Could you design the seat between a thrust ball bearing and the pivot it pushes on? It's for the screw of a hand jack, 200 a year.

The bearing is a 51101: 12 mm bore, 26 mm outside, 9 mm high. The pivot is a cross bar with a flat milled on it. The flat is 28.5 mm long between shoulders but only 13.5 mm high, with a 12.5 mm hole in the middle for the 12 mm screw. Without help, about half of the bearing's ring would hang over the edges.

Measured from the flat, the bearing's fixed ring must sit at 4 mm. A collar 28 mm across turns with the screw against the bearing's far side, at 13 mm. The push is 4.0 kN in use, 7.4 kN with the machine's weight doubled. There is cardboard dust about.

The ring is 26 mm across and the flat 13.5 mm high, so about 6 mm of ring overhangs above and below. A 4 mm steel floor bridges that and backs the whole ring.

The piece is turned from S235 bar, 28 mm in diameter, which drops between the shoulders with 0.25 mm on each side. The 12.5 mm bore matches the pivot's hole and clears the screw.

A rim 6 mm high stands on the floor. Its bore is 26.2 mm, so the fixed ring drops in with 0.2 mm of play and the balls can still centre it. The rim also shields the balls from dust. It ends 10 mm from the flat, 3 mm short of the turning collar, so the two never touch.

The floor has to be flat on both faces, so the back is faced after boring. The cup is tumbled and blackened.

CAD program (CadQuery, mm):

```python
"""Bearing cup."""

import cadquery as cq

SCREW_HOLE = 12.5
BEARING_D = 26
BACKING_D, BACKING_T, BACKING_BORE, SKIRT_H = 28, 4, BEARING_D + 0.2, 6  # a cup backs, centres and covers the bearing

result = (
    cq.Workplane("XY")
    .circle(BACKING_D / 2)
    .circle(SCREW_HOLE / 2)
    .extrude(BACKING_T + SKIRT_H)
    .faces(">Z")
    .workplane()
    .hole(BACKING_BORE, SKIRT_H)
)
```
